The pip of an AA cell, at most 5.5 mm across and at least 1 mm high, must find a firm contact here, while a cell put in backwards must find none. The contact clips by hand over a plastic wall whose top edge is the datum: 1.0 mm thick there, 1.46 mm at 6 mm down, with two ribs 7.4 mm apart on the outside. On the inside, two shoulders, 6.1 mm apart below the cell and 5.8 mm at its top, flank its axis, which lies 15 mm down; the contact's face must stay about 0.6 mm behind them. A spring at the cell's other end pushes with up to 4 N. The current is 0.6 A at most. Outside and above the wall, the lead arrives as a receptacle for a 2.8 × 0.3 mm blade or as a 0.5 mm wire to be soldered. 40,000 are needed a year.

Since the spring is at the other end, this contact should not move: if it bulged forward, a reversed cell's flat end could touch it. So its inner leg is a plain flat tongue that lies on the wall.

It is stamped from 0.3 mm phosphor bronze, because the clip still has to be springy. The hairpin is 1.2 mm wide inside. It stands clear of the wall's thin top and grips lower down, where the wall is 1.46 mm, which draws the tongue flat against the plastic. Barbs on the outer leg bite into the two ribs.

The strip is 7 mm wide over the fold. From 1.5 mm below it the tongue narrows to 5.2 mm, to fit between the shoulders with 0.3 to 0.4 mm on each side. It runs 21 mm down, 6 mm past the cell's axis, so the pip bears on it over its full height.

Outside, the strip folds back up into a 2.8 mm blade with a 1.2 mm solder hole, which serves both kinds of lead.

CAD program (FreeCAD, mm):

```python
"""Plus contact. A flat tongue, which lies on the wall between two shoulders.
Once fitted, X points up, with the wall's top edge at X = 6, and Z points inward, to the cell."""

from math import cos, radians, sin
import FreeCAD as App
import Part
from FreeCAD import Vector

STRIP_T, STRIP_R = 0.3, 0.6
CLIP_GAP = 2 * STRIP_R
CELL_CONTACT_W = 7
PLUS_CONTACT_RUN, PLUS_W, PLUS_NECK = (6, 180, 21), 5.2, 1.5
TAG_RUN, TAG_HOLE_AT = (0.5, -180, 15.2), 1.8  # each contact's outer leg folds back up, and ends in a blade that stands free above the wall
SOLDER_HOLE = 1.2
TOOTH = [(3, 0), (4.6, 0.5), (4.6, 0)]
BLADE_W = 2.8
BLADE_L = 6.5
BLADE_TIP = 0.6


def polar(radius, angle):
    return Vector(radius * cos(radians(angle)), 0, radius * sin(radians(angle)))


def outline(points, z=0):
    """A closed polygon at height z."""
    corners = [Vector(x, y, z) for x, y in points]
    return Part.Face(Part.makePolygon(corners + corners[:1]))


def bent_strip(run, width, t=STRIP_T, radius=STRIP_R):
    """A strip that starts along +X with its underside at Z = 0; a positive angle folds it up."""
    at, heading = Vector(0, 0, 0), 0
    start = Part.makeLine(at, at + Vector(0, 0, t))
    under, over = [], []
    for k, size in enumerate(run):
        up = polar(1, heading + 90)
        if k % 2 == 0:
            step = polar(size, heading)
            under.append(Part.makeLine(at, at + step))
            over.append(Part.makeLine(at + up * t, at + up * t + step))
            at = at + step
        else:
            reach = radius + t if size > 0 else -radius
            centre = at + up * reach
            for side, r in ((under, reach), (over, reach - t)):
                points = [centre - polar(r, heading + 90 + size * share) for share in (0, 0.5, 1)]
                side.append(Part.Arc(*points).toShape())
            heading += size
            at = centre - polar(reach, heading + 90)
    end = Part.makeLine(at, at + polar(t, heading + 90))
    profile = Part.Face(Part.Wire(under + [end] + over[::-1] + [start]))
    profile.translate(Vector(0, -width / 2, 0))
    return profile.extrude(Vector(0, width, 0))


def hairpin(run):
    """A contact that clips over a wall. Its outer leg has a barb on each edge, and folds back into a blade with a solder hole."""
    tip, layer = TAG_RUN[2] - TAG_RUN[0], -STRIP_T - 2 * STRIP_R
    tag = bent_strip(TAG_RUN, CELL_CONTACT_W).mirror(Vector(0, 0, 0), Vector(1, 0, 0))
    teeth = [
        outline([(x, side * (CELL_CONTACT_W / 2 + y)) for x, y in TOOTH]).extrude(Vector(0, 0, STRIP_T))
        for side in (1, -1)
    ]
    contact = bent_strip(run, CELL_CONTACT_W).multiFuse([tag] + teeth).removeSplitter()

    bottom, depth = layer - 2 * STRIP_T, 4 * STRIP_T
    blade = outline([(tip - x, y) for x, y in blade_outline()], bottom).extrude(Vector(0, 0, depth))
    waste = Part.makeBox(BLADE_L + 1, CELL_CONTACT_W + 1, depth,
                         Vector(tip - BLADE_L, -(CELL_CONTACT_W + 1) / 2, bottom)).cut(blade)
    hole = Part.makeCylinder(SOLDER_HOLE / 2, depth, Vector(tip - TAG_HOLE_AT, 0, bottom))
    return contact.cut(waste).cut(hole)


def blade_outline():
    """The outline of a 2.8 mm blade, from its chamfered tip back."""
    half = [(BLADE_L, BLADE_W / 2), (BLADE_TIP, BLADE_W / 2), (0, BLADE_W / 2 - BLADE_TIP)]
    return [*half, *((x, -y) for x, y in reversed(half))]


contact = hairpin(PLUS_CONTACT_RUN)
for side in (1, -1):
    corner = Vector(PLUS_CONTACT_RUN[0] - PLUS_NECK - PLUS_CONTACT_RUN[2], side * (PLUS_W / 2 + 1) - 1, CLIP_GAP)
    contact = contact.cut(Part.makeBox(PLUS_CONTACT_RUN[2], 2, 1, corner))

result = contact.removeSplitter()
Part.show(result)
```
